Each end of a press's steel lever needs a smooth end piece, which the palm can pull on with about 355 N and which keeps the loose lever from dropping through its 14.25 mm hole. The lever is 14 mm in diameter; beyond its square shoulder, a 2.5 mm relief and an M12 × 1.25 thread reach 14 mm further. It meets oil and knocks against the steel hub whenever the lever slides to its end, and with two on every press, 10,000 are needed a year.

Knocks and oil point to nylon: PA6 is tough and does not mind either. At 10,000 a year an injection mould is worth having. The core is a plain pin and the M12 × 1.25 thread is tapped afterwards, which saves an unscrewing mould.

The outside is 18 mm, nearly 2 mm a side more than the hole that it must not pass. That leaves about 3 mm of wall round the thread, much the same as the closed end, so the part cools evenly.

The hole is 18 mm deep and tapped for 16 mm. The lever's 14 mm end therefore never bottoms, and the mouth seats on the shoulder.

The outside tapers by 1° to leave the mould, and the end is slightly domed with a rounded edge for the palm.

The model, in CadQuery:

```python
"""Cap."""

from math import radians, sqrt, tan
import cadquery as cq

M12 = 12
M12_TAP = 10.8
DRAFT = 1
CAP_D, CAP_L, CAP_CROWN = 18, 21, 1
CAP_THREAD, CAP_HOLE, CAP_MOUTH_D = 16, 18, 11.2


def cap_moulding():
    top = CAP_D / 2 - CAP_L * tan(radians(DRAFT))
    crown_r = (top**2 + CAP_CROWN**2) / (2 * CAP_CROWN)
    crown_mid = (top / 2, CAP_L - crown_r + sqrt(crown_r**2 - (top / 2) ** 2))
    return (
        cq.Workplane("XZ")
        .moveTo(0, CAP_L)
        .lineTo(0, CAP_HOLE)
        .lineTo(M12_TAP / 2, CAP_HOLE)
        .lineTo(CAP_MOUTH_D / 2, 0)
        .lineTo(CAP_D / 2, 0)
        .lineTo(top, CAP_L - CAP_CROWN)
        .threePointArc(crown_mid, (0, CAP_L))
        .close()
        .revolve(360, (0, 0, 0), (0, 1, 0))
        # the rim of the crown and the end of the hole
        .edges(cq.selectors.BoxSelector((-1, -1, CAP_HOLE - 0.5), (1, 1, CAP_L - CAP_CROWN + 0.5)))
        .fillet(1)
    )


moulding = cap_moulding()
cap = moulding.cut(cq.Workplane("XY").circle(M12 / 2).extrude(CAP_THREAD))

result = cap
```
